Each derailleur has two of these pulleys, 600,000 a year, which lead a bicycle chain of 12.7 mm pitch and 2.38 mm inside width and spin at some 350 rpm in mud and water. A pulley runs on a steel sleeve 8.1 mm across and 8.6 mm long, centred between plates 9.6 mm apart, and must float a little sideways to find the chain. From each plate a dust cap's rim, 14 mm across inside and 15 mm outside, reaches 2.4 mm inward; a chain guard stands 30 mm from the axis, and the chain pushes sideways with up to 40 N.

Eleven teeth put the chain's rollers on a radius of 22.5 mm. Its side plates then reach about 27 mm, clear of the guard at 30 mm; thirteen teeth would foul it.

The teeth are 2 mm thick and thin to 1 mm at the tip, so they enter the 2.38 mm chain easily. They end at 21 mm radius.

The hub is 8.3 mm wide on a sleeve of 8.6 mm, which gives 0.3 mm of float. The bore is 8.3 mm, 0.2 mm over the sleeve. On each side a ring-shaped well between hub and rim takes the dust cap. The pulley's rim overlaps the cap's by 0.8 mm, so dirt has no straight way to the bore.

Acetal runs quietly against steel, wears slowly and hardly swells. Both sides are alike, so a two-plate mould parted in the middle of the teeth makes it, and the pulley fits either way round.

The part in CadQuery (millimetres):

```python
"""Pulley."""

import cadquery as cq

SLIP = 0.2
TEETH, ROOT_R, TIP_R, SEAT_R, TOOTH_T, TIP_T = 11, 18.6, 21, 4.5, 2, 1  # root circle of ISO 606
CONE_R, RIM_R, RIM_W = 13.7, 9.9, 6.4
HUB_R, HUB_W, WELL_R, WEB_T = 6, 8.3, 9.2, 2.8  # the wells take the caps' rims
SLEEVE_D = 8.1


def round_edges(body, edge_r, fillet_r):
    """The body with its circular edges of radius edge_r rounded."""
    return (
        body.edges("%CIRCLE")
        .filter(lambda e: abs(e.radius() - edge_r) < 1e-3)
        .fillet(fillet_r)
    )


half = [(TIP_R, TIP_T / 2), (TIP_R - 2, TOOTH_T / 2), (CONE_R, TOOTH_T / 2), (RIM_R, RIM_W / 2), (WELL_R, RIM_W / 2),
        (WELL_R - 0.1, WEB_T / 2), (HUB_R + 0.1, WEB_T / 2), (HUB_R, HUB_W / 2), ((SLEEVE_D + SLIP) / 2, HUB_W / 2)]
pulley = (
    cq.Workplane("XZ")
    .polyline(half + [(r, -z) for r, z in reversed(half)])
    .close()
    .revolve(360, (0, 0, 0), (0, 1, 0))
)
pulley = round_edges(pulley, WELL_R - 0.1, 0.5)
pulley = round_edges(pulley, HUB_R + 0.1, 0.3)
pulley = round_edges(pulley, HUB_R, 0.5)

seats = (
    cq.Workplane("XY")
    .polarArray(ROOT_R + SEAT_R, 180 / TEETH, 360, TEETH)
    .circle(SEAT_R)
    .extrude(RIM_W / 2, both=True)
)
result = pulley.cut(seats)
```
